On each side of a robot's wrist a toothed belt runs round two pulleys and an idler. Design one cover that fits both sides; 20 a year.

Origin: the joint's axis on the fork's side face. The second pulley is at x = −231. The face is outlined by a 102 mm radius round the origin and an 80 mm radius round the second pulley, joined by straight lines. M5 threads lie at (62, ±62), (−115.5, ±83) and (−282, ±51). Pulleys and shafts stand 34 mm above the face, 44 mm in radius. The idler is as large; it sits at x = −115.5, up to 25 mm to one side of the line between the pulleys. Under the pulleys, bearing flanges of 63 mm radius stand 7 mm above the face, and their screw heads 13 mm. On one side of the wrist the joint has a reducer instead of a flange, with sixteen M6 screw heads, 6 mm high, on a radius of 87.5 mm.

A foam gasket, 1.5 thick, follows the outline. Washers in it, 1 mm thick, set the gap under each screw. The cover keeps dust out and takes knocks, but no working load. It may rise 60 mm. It comes off for belt adjustment, with the arm in place.

A closed, rounded shell with thick spots for screws suits a sand casting in A356. It is symmetrical about the line through both pulleys, so the same piece turns over for the other side.

The walls are about 6 mm. The ceiling is 36 mm above the rim; with the 1 mm washer gap that leaves 3 mm over the pulleys. A round crown over the joint brings the height to 49.

The six screws stand in niches open to the outside, on lugs 14 mm thick. A key reaches them from straight above the cover, and the niche walls keep the belt's room closed. The lugs bear on the washers, so tightening can't crush the foam beyond a third.

The sides lean inward for draft. The rim is milled flat to seal, and the crown is faced.

The model, in CadQuery:

```python
"""Wrist cover. z = 0 is its milled rim, which lies 1 mm above the fork's side face, on the washers."""

import math
import cadquery as cq

CLEAR = 5.5  # M5 screws
SINK = 10
STOCK = 3  # machining stock on castings
DRAFT = 1.5


def polar(radius, angle, centre=(0, 0)):
    return centre[0] + radius * math.cos(math.radians(angle)), centre[1] + radius * math.sin(math.radians(angle))


CROSS_X = -231
COVER_LEVELS = [(-STOCK, 80, 102), (22, 77, 99), (36, 70, 91), (43, 56, 76)]  # z, radius at the second pulley, radius at the joint
COVER_H, COVER_WALL_T = 49, 5
COVER_SCREWS = [
    *[polar(175 / 2, a) for a in (-45, 45)],
    *[(CROSS_X / 2, y) for y in (-83, 83)],
    *[polar(72, a, (CROSS_X, 0)) for a in (135, 225)],
]
SIDE_HALF = 105.4


def fork_plan(z, rear, head):
    """The outline round a circle at the second pulley (rear) and one at the joint (head)."""
    a = 90 + math.degrees(math.asin((head - rear) / -CROSS_X))
    (px, py), (qx, qy) = polar(head, a), polar(rear, a, (CROSS_X, 0))
    return (
        cq.Workplane("XY", origin=(0, 0, z))
        .moveTo(px, -py)
        .threePointArc((head, 0), (px, py))
        .lineTo(qx, qy)
        .threePointArc((CROSS_X - rear, 0), (qx, -qy))
        .close()
        .val()
    )


def tongue(half, end, radius):
    """A rounded rectangle round a screw that runs outward to x = end."""
    return (
        cq.Sketch()
        .push([((end - half) / 2, 0)])
        .rect(end + half, 2 * half)
        .reset()
        .vertices()
        .fillet(radius)
    )


COVER_LUG = 14
COVER_NICHES = [
    cq.Location(cq.Vector(x, y, 0), cq.Vector(0, 0, 1), a)
    for (x, y), a in zip(COVER_SCREWS, (-45, 45, -90, 90, 135, 225))
]

# Outer skin with its crown
skin = cq.Workplane(obj=cq.Solid.makeLoft([fork_plan(*level) for level in COVER_LEVELS]))
crown_h = COVER_H - 38
skin = skin.union(
    cq.Workplane(
        obj=cq.Solid.makeCone(73, 73 - crown_h * math.tan(math.radians(20)), crown_h, cq.Vector(0, 0, 38))
    )
)

# Drafted niches for the screw heads
niche_z0, niche_z1 = COVER_LUG + 1.5, COVER_H + 6
by = (niche_z1 - niche_z0) * math.tan(math.radians(DRAFT))
pocket = (
    cq.Workplane("XY", origin=(0, 0, niche_z0))
    .placeSketch(
        tongue(8.5 - by, 40 - by, 7 - by),
        tongue(8.5, 40, 7).moved(cq.Location(cq.Vector(0, 0, niche_z1 - niche_z0))),
    )
    .loft(ruled=True)
)
for niche in COVER_NICHES:
    skin = skin.cut(cq.Workplane(obj=pocket.val().moved(niche)))

# Core, which leaves the lugs and the walls round the niches
core = cq.Workplane(
    obj=cq.Solid.makeLoft(
        [
            fork_plan(z, rear - COVER_WALL_T - 1, head - COVER_WALL_T - 1)
            for z, rear, head in COVER_LEVELS[:2] + [(36, 67, 88)]
        ]
    )
)
for r, z0, z1 in ((8.5, -STOCK, 10), (13, 10, COVER_H)):
    lug = cq.Workplane("XY", origin=(0, 0, z0)).placeSketch(tongue(r, 40, r - 1)).extrude(z1 - z0)
    for niche in COVER_NICHES:
        core = core.cut(cq.Workplane(obj=lug.val().moved(niche)))
core = core.union(
    cq.Workplane("XY", origin=(0, 0, 30)).circle(110 / 2).extrude(COVER_H - COVER_WALL_T - 2 - 30)
)

cover = skin.cut(core)

# Milled rim
cover = cover.cut(
    cq.Workplane("XY", origin=(CROSS_X - 84, -SIDE_HALF, -STOCK - 1)).box(
        SIDE_HALF - CROSS_X + 84, 2 * SIDE_HALF, STOCK + 1, centered=False
    )
)

# Screw holes, spotfaced on the lugs
cover = (
    cover.copyWorkplane(cq.Workplane("XY", origin=(0, 0, COVER_LUG + STOCK)))
    .pushPoints(COVER_SCREWS)
    .cboreHole(CLEAR, SINK, STOCK)
)

result = cover
```
